A box-shaped work table stands on a turntable, and offcuts fall through the holes in its top. This piece closes the side that faces the loader. A sheet housing, 410 wide and 150 high, stands against it and is open towards the box, so the loader hooks scrap out over the housing. The opening has to be at least 520 wide and 200 high, with no sill.

Datum: the table's surface, at the middle of the box. The folded walls behind end in a flat U, 680 wide over all, and the underside of the top plate is at 273. The piece is welded to both. The top may carry 1,000 N, and in the worst case all of it presses on the middle of this side. Sparks and hot slag land here. We need 120 a year, two for each machine.

A flat portal is all that's needed: two legs and a lintel. It is 680 × 273 to match the walls and the top, cut by laser from 6 mm S235, which welds to them and doesn't mind slag.

The opening is 580 × 232 and runs out at the bottom edge, so no sill holds scrap back. Above the housing 82 mm stay open for the hook. The opening's upper corners have a 6 mm radius, which avoids a sharp notch where the lintel meets the legs.

That leaves legs 50 wide and a lintel 41 high. If the lintel carried the whole 1,000 N alone at mid-span, the moment would be 1,000 × 580 / 4 = 145 N m, and 6 × 41² / 6 = 1,681 mm³ puts that at 86 MPa. S235 yields at 235, and the top plate welded along it helps.

The model, in CadQuery:

```python
"""Box front."""

import cadquery as cq

BOX_W = 425
BOX_L = 680
BOX_H = 285
BOX_T = 6
BOX_TOP_T = 12
BOX_WINDOW = (580, 232)

BOX_WALL_H = BOX_H - BOX_TOP_T

window = (
    cq.Workplane("YZ", origin=(-BOX_W / 2, 0, 0))
    .rect(BOX_WINDOW[0], 2 * BOX_WINDOW[1])
    .extrude(BOX_T)
    .edges("|X")
    .fillet(6)
)

result = (
    cq.Workplane("YZ", origin=(-BOX_W / 2, 0, BOX_WALL_H / 2))
    .rect(BOX_L, BOX_WALL_H)
    .extrude(BOX_T)
    .cut(window)
)
```
